We need 1,500 a year of the tube that encloses a pressure transducer's electronics. It holds ordinary air, never vacuum. Take the welded end as datum.

At 0 it slides over a steel spigot, 36.94 mm across and 2 mm long, and is welded to a face 40 mm in outside diameter. At 60 mm it ends against a cap. The cap's spigot is 27.94 mm across and 5 mm long and needs a 28 mm bore. It carries an O-ring that stands out to 28.6 mm before it enters, and sits 1.5 to 3.5 mm inside the end. Three M3 screws, equally spaced on a 34 mm circle, reach 5 mm in.

A board on a 26 mm wide carrier goes in through the cap end. Sensor leads coil 33.5 mm across in the first 10 mm.

A 100 N sideways pull acts 76.5 mm from the datum. The outside gets splashed, and the whole piece should stay below 150 g.

The weld calls for a stainless steel low in carbon, so I use 304L, turned from hollow bar because most of a solid one would become chips, and passivated.

The screws set the thick end. With a 28 mm bore in a 40 mm body the wall is 6 mm, leaving 1.5 mm on each side of an M3 thread. The threads are 6.5 mm deep, and the drill's point ends at 9 mm, so 12 mm of thick wall keeps the holes blind and the splash out. Behind it I open the bore to 37 mm, which fits the spigot, gives the leads room and brings the piece to about 130 g. At 28 mm throughout it would be 174 g heavier.

A 1 mm long lead-in opens the mouth to 28.8 mm, so the O-ring enters without being cut, and thins the wall beside the threads to 1.1 mm at the very end.

At the welded end, chamfers leave a butt face 0.9 mm wide. The pull gives 100 × 76.5 / 1,070 mm³ = 7 MPa there if the weld goes right through.

The model, in FreeCAD:

```python
"""Housing."""

import FreeCAD as App
import Part
from FreeCAD import Vector
import math

BODY_D = 40
RIM_CHAMFER = 0.5
DRILL_ANGLE = 140
HOUSING_L = 60
MOUTH_D, MOUTH_L = 28, 12  # the thick end that takes the cap's screws
HOUSING_BORE = 37
LEAD_IN, LEAD_IN_L = 0.4, 1  # for the O-ring
SEAM_BREAK = 0.1
CAP_SCREWS = 3
CAP_CIRCLE = 34
M3 = {"d": 3, "pitch": 0.5, "clear": 3.4, "tapped": 6.5, "drilled": 8.5}
CAP_HOLES = [
    Vector(CAP_CIRCLE / 2 * math.cos(a), CAP_CIRCLE / 2 * math.sin(a), HOUSING_L)
    for a in (2 * math.pi * i / CAP_SCREWS for i in range(CAP_SCREWS))
]


def turned(points):
    """The solid turned about Z from a closed profile of (radius, height) points."""
    corners = [Vector(r, 0, z) for r, z in points]
    profile = Part.Face(Part.makePolygon(corners + corners[:1]))
    return profile.revolve(Vector(0, 0, 0), Vector(0, 0, 1), 360)


def tapped_hole(thread):
    """A blind tapped hole down from z = 0, ending in the drill's point."""
    r, core = thread["d"] / 2, (thread["d"] - thread["pitch"]) / 2
    tapped, drilled = thread["tapped"], thread["drilled"]
    point = core / math.tan(math.radians(DRILL_ANGLE / 2))
    return turned([(0, 0), (0, -drilled - point), (core, -drilled), (core, -tapped), (r, -tapped), (r, 0)])


screw_hole = tapped_hole(M3)
body_r, bore_r, mouth_r = BODY_D / 2, HOUSING_BORE / 2, MOUTH_D / 2
shoulder = HOUSING_L - MOUTH_L
housing = turned([
    (bore_r + RIM_CHAMFER, 0),
    (body_r - SEAM_BREAK, 0),
    (body_r, SEAM_BREAK),
    (body_r, HOUSING_L - SEAM_BREAK),
    (body_r - SEAM_BREAK, HOUSING_L),
    (mouth_r + LEAD_IN, HOUSING_L),
    (mouth_r, HOUSING_L - LEAD_IN_L),
    (mouth_r, shoulder + RIM_CHAMFER),
    (mouth_r + RIM_CHAMFER, shoulder),
    (bore_r, shoulder),
    (bore_r, RIM_CHAMFER),
])
for position in CAP_HOLES:
    housing = housing.cut(screw_hole.translated(position))

result = housing
Part.show(result)
```
